Three switch blades enter three arc chambers through their open side. Close that side as far as the blades allow, to keep gas in and fingers out. It must also stop steel plates, which end 0.5 mm inside the opening, from sliding out.

The chambers belong to a moulded hood 122 mm wide, which its draft narrows to 120.6 mm at the open side. They are 33 mm wide, 38 mm apart and reach 65 mm above the deck the hood sits on. Two screw holes for 4.2 mm screws lie 60 mm above the deck, 19 mm either side of the middle.

Blades are 3.2 mm thick and sweep between 28 and 63 mm above the deck. The hood, with your part already on it, is lowered over them from above. Ribs 9 mm high stand on the deck, with a 2 mm wide gap across them for your lower edge, which rests on the deck. It sees brief arcs at 240 V; 1,500 a year.

A flat sheet screwed to the hood's open side does it. I choose 1.5 mm vulcanised fibre: it insulates, stands brief arcs and cuts cleanly on a cheap steel-rule die, holes and all.

The sheet is 120 mm wide, 0.3 mm inside the hood's open end at each side, and 75 mm high. At 1.5 mm thick it drops into the 2 mm gap in the deck's ribs, which holds its lower edge against gas pressure.

Each blade has a slit 5.5 mm wide, leaving just over 1 mm a side. The slits run from the bottom edge up to 65 mm. The top gives the open blade 2 mm of room; the open bottom is what lets hood and barrier come down over blades already in place.

Between the slits, the sheet covers the ends of the steel plates and traps them. Two 4.5 mm holes take the screws.

The part in OpenSCAD (millimetres):

```openscad
// Arc barrier.

$fn = 96;

SHEET = 1.5;
M4_CLEAR = 4.5;
POLE_PITCH = 38;
LANES = [-POLE_PITCH, 0, POLE_PITCH];
HOOD_W = 122;
HOOD_H = 69;
HOOD_WALL = 4;
BARRIER_SCREWS = [for (s = [-1, 1]) [s * POLE_PITCH / 2, HOOD_H - 9]];
eps = 0.01;

w = HOOD_W / 2 - 1;
slit = 2.75;
h = HOOD_H - HOOD_WALL;
slits = [
    for (y = LANES, c = [[-slit, 0], [-slit, h], [slit, h], [slit, 0]])
        [y + c[0], c[1], 1.5]
];

function unit(v) = v / norm(v);

// The arc of radius r that rounds corner p between its neighbours a and b.
function arc(a, p, b, r) =
    let (
        u = unit(a - p),
        v = unit(b - p),
        half = acos(u * v) / 2,
        centre = p + unit(u + v) * r / sin(half),
        from = p + u * r / tan(half) - centre,
        to = p + v * r / tan(half) - centre,
        start = atan2(from[1], from[0]),
        sweep = (atan2(to[1], to[0]) - start + 540) % 360 - 180,
        steps = ceil($fn / 4)
    )
    [for (i = [0 : steps]) centre + r * [cos(start + sweep * i / steps), sin(start + sweep * i / steps)]];

// A polygon of rounded [x, y, radius] corners.
module outline(corners) {
    n = len(corners);
    xy = [for (c = corners) [c[0], c[1]]];
    polygon([
        for (i = [0 : n - 1])
            each arc(xy[(i + n - 1) % n], xy[i], xy[(i + 1) % n], corners[i][2])
    ]);
}

rotate([90, 0, 90])
    difference() {
        linear_extrude(SHEET)
            outline(concat(
                [[-w, 0, 2]],
                slits,
                [[w, 0, 2], [w, h + 10, 6], [-w, h + 10, 6]]
            ));
        for (s = BARRIER_SCREWS)
            translate([s[0], s[1], -eps])
                cylinder(d = M4_CLEAR, h = SHEET + 2 * eps);
    }
```
